- Closes the service opening in a round steel drum, through which a motor and gearbox are taken out.
- Drum: 740 outside diameter, wall 7.9 thick.
- Opening: 37° wide, from the drum's lower edge up to 151.
- M6 threads in the wall at 20.25° either side of the opening's middle, at heights 30 and 130 from the lower edge.
- A 1.5 kW motor inside gives off heat, and the drum is otherwise nearly closed. Air must be able to enter low down.
- No load beyond a knock from a boot or a pallet truck. Board dust indoors.
- Opened rarely, with a hand key. 60 a year.

A flat door would stand off the round wall, so this one is a strip of 3 mm S235, laser cut flat with its holes and rolled to the drum's 370 mm radius. It lies on the outside and needs no frame or hinge.

It spans 44°, which laps the opening by 3.5° or about 23 mm on each side. The screws at 20.25° sit in that lap, their centres 11 mm from the door's edge. At the top it ends at 165, 14 above the opening.

At the bottom it stops 6 mm short of the drum's lower edge. Along the opening's 239 mm arc that leaves about 1,400 mm² for cooling air. Four plain 6.6 mm holes take the M6 screws.

CAD program (FreeCAD, mm):

```python
"""Drum door. Rolled to the drum, with one edge on +x."""

import FreeCAD as App
import Part
from FreeCAD import Vector


def grid(xs, ys):
    return [(x, y) for x in xs for y in ys]


def both(v, middle=0):
    return [middle - v, middle + v]


T3 = 3.04
CLEAR = {3: 3.4, 4: 4.5, 5: 5.5, 6: 6.6, 8: 9, 10: 11, 12: 13.5, 16: 17.5}
DRUM_D = 740
DOOR_SWEEP = 37
DOOR_LAP = 3.5
DOOR_H = 165
DOOR_VENT = 6
DOOR_SCREWS = grid(both((DOOR_SWEEP + DOOR_LAP) / 2), [30, 130])  # degrees from the door's middle, height


def blind(shape, places, d, depth):
    hole = Part.makeCylinder(d / 2, depth, Vector(0, 0, -depth))
    return shape.cut([hole.transformed(place.toMatrix()) for place in places])


def curved_plate(r0, r1, z0, z1, middle, sweep):
    base, axis = Vector(0, 0, z0), Vector(0, 0, 1)
    sector = Part.makeCylinder(r1, z1 - z0, base, axis, sweep)
    plate = sector.cut(Part.makeCylinder(r0, z1 - z0, base, axis))
    return plate.rotated(Vector(0, 0, 0), axis, middle - sweep / 2)


def radial(r, points, middle):
    """Places on a cylinder's outside, from (degrees beside middle, height)."""
    return [
        App.Placement(Vector(0, 0, 0), App.Rotation(Vector(0, 0, 1), middle + angle))
        * App.Placement(Vector(r, 0, z), App.Rotation(Vector(0, 1, 0), 90))
        for angle, z in points
    ]


DOOR_HALF = DOOR_SWEEP / 2 + DOOR_LAP

door = curved_plate(DRUM_D / 2, DRUM_D / 2 + T3, DOOR_VENT, DOOR_H, DOOR_HALF, 2 * DOOR_HALF)
door = blind(door, radial(DRUM_D / 2 + T3, DOOR_SCREWS, DOOR_HALF), CLEAR[6], T3 + 1)

result = door
Part.show(result)
```
